A drone's pack slides in from the front on a sled. This part guides the sled, catches it and holds the fixed connector half.

Datum: x aft from the sled's rear wall, z up from the pack's underside, y to the right.

- Side plates: inner faces y ±16.5, 0.8 thick; holes of 1.9 at x 3, z 11.7; slots 6.5 x 1.35 at x -48 and -12, z -0.5.
- Sled: 30.6 wide, underside z -0.8. Ears at x -64.7 to -59.5, z 2 to 4, reach y ±16.4. Its front tooth, down to z -1.2, must be caught at x -67 and freed by a fingertip.
- Pack: 60 x 30 x 23, soft pouch; keep it off plates and gear.
- XT30 socket, 9.5 x 10.2 x 5.2: front face x 13.5, centre y 9, z 6.1. Plugging takes 20 N.
- A gear turns above, its underside at z 26.3 at x -18, rising to 28.3 at x 1.
- 120 a year; several pack changes a day.

Rails, latch, guards and socket bracket in one piece keep the latch and the socket in step, so I print it in PA12 powder. It lies flat in the printer, so that the latch bends along its layers.

The latch is 11 mm wide, about 2.2 thick and 21 long to its barb. Passing the tooth bends it 1.2 mm: 1.5 × 2.2 × 1.2 / 21² = 0.9% strain, which PA12 can take at every pack change.

Ramps lead the sled onto two rails. Walls of 0.8 mm stand 31.2 apart, 0.3 clear of the sled at each side, and shield the pouch from the plates. A roof at z 24.6 to 25.4 keeps it off the gear.

A 4 × 4 mm rear stop takes the frame screws. Tabs in the slots carry the rails. The socket hangs behind and below the stop, where 20 N would tilt it, so two ribs and an extended right wall brace it.

The part in CadQuery (millimetres):

```python
"""Battery tray. Ramps lead the sled onto two rails and over the latch. Walls keep the pouch off the frames, a roof off the main gear."""

import cadquery as cq

WALL = 0.8
TAP_PILOT = 1.35
TAP_DEPTH = 5.8
FRAME_IN = 16.5
FRAME_T = 0.8
FRAME_OUT = FRAME_IN + FRAME_T
BAR = 4  # the printed cross bars
BATTERY = (60, 30, 23)
TRAY_T = 1
PACK_ROOM = 2.5  # behind the pack's sealed end: packs are sold up to 1.5 longer
SLED_FRONT = -BATTERY[0] - PACK_ROOM - WALL
TRAY_TABS, TRAY_TAB_L, TRAY_BAR, TRAY_RAIL = (-48, -12), 6, (3, 11.7), 10.7
TRAY_WINDOWS = [[(-57.5, 20.5), (-53, 6.5), (-44.5, 20.5)], [(-24, 20.5), (-15.3, 7.5), (-15.3, 20.5)], [(-45.5, 4), (-19, 4), (-29.5, 20.5), (-36.5, 20.5)], [(-8.3, 6), (0, 15.5), (0, 20.5), (-10, 20.5)]]  # each over a larger window in the side plates
GUARD_X, GUARD_Z, RAMP = -18, 24.6, (-64.5, -76, -3.4)  # the roof under the main gear; where the rails' ramps begin and end, and how low
SLED_WING = (SLED_FRONT, -59.5, 2, 4)
PULL_HOLE = (-66, 14)
LATCH, LATCH_ROOT, BARB = (-77, 11, 2.2), (-46, -38), 1.2  # its tip, width and thickness
OVERTRAVEL = 1
XT30 = (9.5, 10.2, 5.2)
XT30_AT = (13.5, 9, 6.1)
XT30_GROOVE = (1.4, 0.5)
SOCKET_RIB = (1.2, 2)


def across(points, y0, y1):
    """Extrudes an outline drawn in x and z from y0 to y1."""
    return cq.Workplane("XZ", origin=(0, y0, 0)).polyline(points).close().extrude(y0 - y1)


def side_holes(centres, d, depth, half=FRAME_IN):
    """Blind holes into both ends of a cross member, for the side frames' screws."""
    right, left = [
        cq.Workplane("XZ", origin=(0, s * half, 0)).pushPoints(centres).circle(d / 2).extrude(s * depth)
        for s in (1, -1)
    ]
    return right.union(left)


def connector_seat(middle, length, way):
    """The room for one half of the pack's connector, open upward (1) or downward (-1), less a key for each of its grooves."""
    _, y, z = XT30_AT
    width, height = XT30[1] + 0.2, XT30[2] + 4
    seat = cq.Workplane(origin=(middle, y, z + 2 * way))
    keys = seat.pushPoints([(0, -width / 2), (0, width / 2)]).box(XT30_GROOVE[0] - 0.2, 2 * XT30_GROOVE[1], height)
    return seat.box(length, width, height).cut(keys)


half, top, low = FRAME_IN - 0.1, -WALL, -WALL - TRAY_T
(start, foot, sill), (tip, wide, thick), (_, wing, wing_low, wing_high) = RAMP, LATCH, SLED_WING
x, y, z = XT30_AT
notch = [(start - 4, wing_high + 4), (start - 4, wing_high + 2), (start, wing_high + 0.15), (wing + OVERTRAVEL, wing_high + 0.15), (wing + OVERTRAVEL, wing_low - 0.15), (start, wing_low - 0.15), (start - 4, top)]
side_wall = [(start - 4, low), (TRAY_BAR[0] - BAR / 2, low), (TRAY_BAR[0] + BAR / 2, TRAY_BAR[1] - BAR / 2), (TRAY_BAR[0] + BAR / 2, TRAY_BAR[1] + BAR / 2), (1, GUARD_Z + WALL), (GUARD_X, GUARD_Z + WALL),
             (GUARD_X - 3, BATTERY[2]), (start + 1, BATTERY[2]), *notch]

tray = across([(1, GUARD_Z), (1, GUARD_Z + WALL), (GUARD_X, GUARD_Z + WALL), (GUARD_X, GUARD_Z + 0.4), (GUARD_X + 1, GUARD_Z)], -half, half)
for s in (1, -1):
    tray = tray.union(across([(1, top), (start, top), (start, low), (1, low)], s * TRAY_RAIL, s * half))
    tray = tray.union(across([(start, top), (foot, sill + WALL), (foot, sill), (start, low)], s * TRAY_RAIL, s * (TRAY_RAIL + 3)))
    wall = across(side_wall, s * (half - WALL), s * half)
    for corners in TRAY_WINDOWS:
        wall = wall.cut(across(corners, s * (half - WALL), s * half).edges("|Y").fillet(1.5))
    tray = tray.union(wall)
    for tab in TRAY_TABS:
        tray = tray.union(across([(tab + i * TRAY_TAB_L / 2, j) for i, j in ((-1, 0), (1, 0), (1, -TRAY_T), (-1, -TRAY_T))], s * (half - WALL / 2), s * (FRAME_OUT + 0.4)))

# tie between the rails
tray = tray.union(cq.Workplane(origin=(TRAY_TABS[1], 0, low)).box(3, 2 * half, TRAY_T, centered=(True, True, False)))
tray = tray.union(across([(LATCH_ROOT[0], top), (LATCH_ROOT[1], top), (LATCH_ROOT[1], low - 0.8), (LATCH_ROOT[0], top - thick)], -half, half))
barb, back = PULL_HOLE[0] - OVERTRAVEL, -BARB - 0.1
tray = tray.union(across([(LATCH_ROOT[0], top), (SLED_WING[0], back), (barb, back), (barb, 0), (barb - 0.8, 0), (barb - 4, back), (tip, sill + WALL), (tip, sill), (barb, sill), (LATCH_ROOT[0], top - thick)], -wide / 2, wide / 2))
# rear stop
tray = tray.union(cq.Workplane(origin=(TRAY_BAR[0], 0, TRAY_BAR[1])).box(BAR, 2 * FRAME_IN, BAR))

# The socket hangs from it between two ribs, and the right wall runs on to the socket's cheek
roof, inner, crown, under, rear = TRAY_BAR[1] - BAR / 2, y - XT30[1] / 2 - 1, TRAY_BAR[1] + BAR / 2, z - XT30[2] / 2, x + XT30[0] - 1.5
tray = tray.union(across([(TRAY_BAR[0], roof), (x + 0.2, roof), (x + 0.2, under), (rear, under), (rear, roof), (TRAY_BAR[0], roof + 2.4)], inner, half))
for side in (inner, half - SOCKET_RIB[0]):
    tray = tray.union(across([(TRAY_BAR[0], roof), (rear, roof), (rear, roof + SOCKET_RIB[1]), (x, crown), (TRAY_BAR[0], crown)], side, side + SOCKET_RIB[0]))
tray = tray.union(across([(TRAY_BAR[0] - BAR / 2, low), (x + 0.2, under), (x + 0.2, roof), (TRAY_BAR[0] - BAR / 2, roof)], half - WALL, half))
tray = tray.cut(connector_seat(x + XT30[0] / 2, XT30[0], -1))
tray = tray.cut(side_holes([TRAY_BAR], TAP_PILOT, TAP_DEPTH))

result = tray
```
